Two finger rollers in an air gripper are lifted by a plate on top of a round piston, and 3,000 grippers are built a year. From the piston's axis, the rollers, 7 mm in diameter and 7.6 mm long, bear on the plate between 20 and 21.9 mm out on both sides, with 118 N each, and roll along it up to 180 times a minute. The piston offers an 18.04 mm spigot, 2.5 mm high, above a shoulder 24.3 mm across. The plate moves up and down in a body slot 12.07 mm wide and 52 mm long, and must not turn far enough to leave the rollers. Round the piston, a 26 mm opening gives it more width.

The rollers need a hard, flat track, and the outline is the same all through. The plate is therefore laser cut from C45, hardened, and ground on both faces and in the bore.

It is a bar 48 mm long and 11 mm wide with a 24 mm ring round an 18 mm bore. The bar reaches 2 mm past the rollers' outermost line and stays inside the body. Its width covers the whole roller and leaves about 1 mm in the slot, whose walls keep it from turning.

At 2.5 mm thick it ends flush with the spigot. Each load acts 9.7 mm beyond the shoulder, and the two 3 mm strips beside the bore carry the bending: 118 x 9.7 / 6.25 mm³ = 183 MPa, which hardened C45 takes. The bore presses onto the spigot with 0.04 mm of interference before the piston's coat, and a chamfer on its underside starts it. In work the rollers only push the plate down onto its shoulder.

The model, in FreeCAD:

```python
"""Yoke plate."""

import FreeCAD as App
import Part
from FreeCAD import Vector

EDGE = 0.3  # chamfer at the bore's underside
YOKE_L, YOKE_W, YOKE_T, YOKE_R = 48, 11, 2.5, 1
YOKE_RING_D, YOKE_BORE = 24, 18

bar = Part.makeBox(YOKE_L, YOKE_W, YOKE_T, Vector(-YOKE_L / 2, -YOKE_W / 2, 0))
ring = Part.makeCylinder(YOKE_RING_D / 2, YOKE_T)
yoke = bar.fuse(ring).removeSplitter()

# round the bar's corners and its junctions with the ring
upright = [e for e in yoke.Edges if e.BoundBox.ZLength > YOKE_T / 2]
yoke = yoke.makeFillet(YOKE_R, upright)

yoke = yoke.cut(Part.makeCylinder(YOKE_BORE / 2, YOKE_T + 2, Vector(0, 0, -1)))
bore_edge = [
    e
    for e in yoke.Edges
    if isinstance(e.Curve, Part.Circle)
    and abs(e.Curve.Radius - YOKE_BORE / 2) < 1e-4
    and e.CenterOfMass.z < YOKE_T / 2
]
yoke = yoke.makeChamfer(EDGE, bore_edge)

result = yoke
Part.show(result)
```
